Behind the tool plate of an air slide, something must trap the flanged end of the cylinder's link so that it can pull the plate back. 1,500 are needed a year. Datum: the plate's back, at the cylinder's axis; mm.
- Link: flange 13.8 across and 3.2 thick against the plate, then a 9.5 barrel. It must float 0.6 each way, with 0.2 end play. A plastic ring, 14.5 outside, 10.7 inside and 0.8 thick, lies behind the flange.
- The barrel's spanner flats start at 12.3 and must stay reachable.
- Plate, on a pattern 15.9 through the frame's thickness by 14.3 across: two #6-32 screws on one diagonal (top right and bottom left, seen from behind with that thickness upright), reaching 5.4 past the plate; two 3.18 dowels on the other, standing 4.8 proud.
- It enters a pocket 25.4 wide in a frame 25.4 thick.
- Pull 142 N.

The part is a block with a stepped hole, so it is milled from 6061-T6 bar in two set-ups and hard anodised, as the link's end rubs in it.

The recess is 15.0 mm across and 4.2 mm deep: flange, plastic ring and 0.2 mm of play. A 10.7 mm hole lets the barrel out with the same 0.6 mm of float. At 6.35 mm thick the block keeps a 2.15 mm lip to pull on. Its shear stress is 142/(π × 15 × 2.15) = 1.4 MPa. The thickness also takes the screws' 5.4 mm and leaves the spanner flats free.

The outline, 22.2 × 21.6 mm, holds both diagonals of holes and clears the pocket by 1.9 mm a side. Dowel holes of 3.3 mm slip over the pins, so the block can be pushed on after the link is fitted.

The model, in CadQuery:

```python
"""Coupler retainer. The face that lies on the tool plate is z = 0; the recess traps the spool's flange."""

import cadquery as cq

INCH = 25.4
EDGE = 0.4  # chamfer on corners
BREAK = 0.25  # chamfer that only breaks an edge
MOUTH = 0.3  # chamfer at the mouths of small holes
UNC_6_D = 3.5
ROW_PITCH = 5 / 8 * INCH  # between the holes along x, through the frame's thickness
RETAINER_SCREW_PITCH = 9 / 16 * INCH
PIN_WAY_D = 3.3
RETAINER_W, RETAINER_H, RETAINER_T = 22.2, 21.6, 1 / 4 * INCH
SPOOL_D = 9.5
FLANGE_D, FLANGE_T = 13.8, 3.2
FLOAT, END_PLAY = 0.6, 0.2
CUSHION_T = 0.8
RECESS_D, RECESS_DEPTH = FLANGE_D + 2 * FLOAT, FLANGE_T + CUSHION_T + END_PLAY
RETAINER_BORE = SPOOL_D + 2 * FLOAT
SIDES = (-1, 1)
RETAINER_HOLES = [(side * ROW_PITCH / 2, side * RETAINER_SCREW_PITCH / 2) for side in SIDES]
RETAINER_PINS = [(-x, y) for x, y in RETAINER_HOLES]

retainer = (
    cq.Workplane("XY")
    .rect(RETAINER_W, RETAINER_H)
    .extrude(-RETAINER_T)
    .edges("|Z")
    .chamfer(EDGE)
    .faces("<Z or >Z")
    .chamfer(BREAK)
)

# recess and bore
retainer = (
    retainer.faces(">Z")
    .workplane(origin=(0, 0, 0))
    .hole(RECESS_D, RECESS_DEPTH)
    .faces(">Z")
    .workplane(origin=(0, 0, 0))
    .hole(RETAINER_BORE)
)
retainer = retainer.faces(">Z").edges("%CIRCLE").chamfer(EDGE)
retainer = retainer.faces("<Z").edges("%CIRCLE").chamfer(MOUTH)

# screw holes and pin ways
retainer = (
    retainer.faces(">Z")
    .workplane(origin=(0, 0, 0))
    .pushPoints(RETAINER_HOLES)
    .cskHole(UNC_6_D, UNC_6_D + 2 * MOUTH, 90)
    .faces(">Z")
    .workplane(origin=(0, 0, 0))
    .pushPoints(RETAINER_PINS)
    .cskHole(PIN_WAY_D, PIN_WAY_D + 2 * MOUTH, 90)
)

result = retainer
```
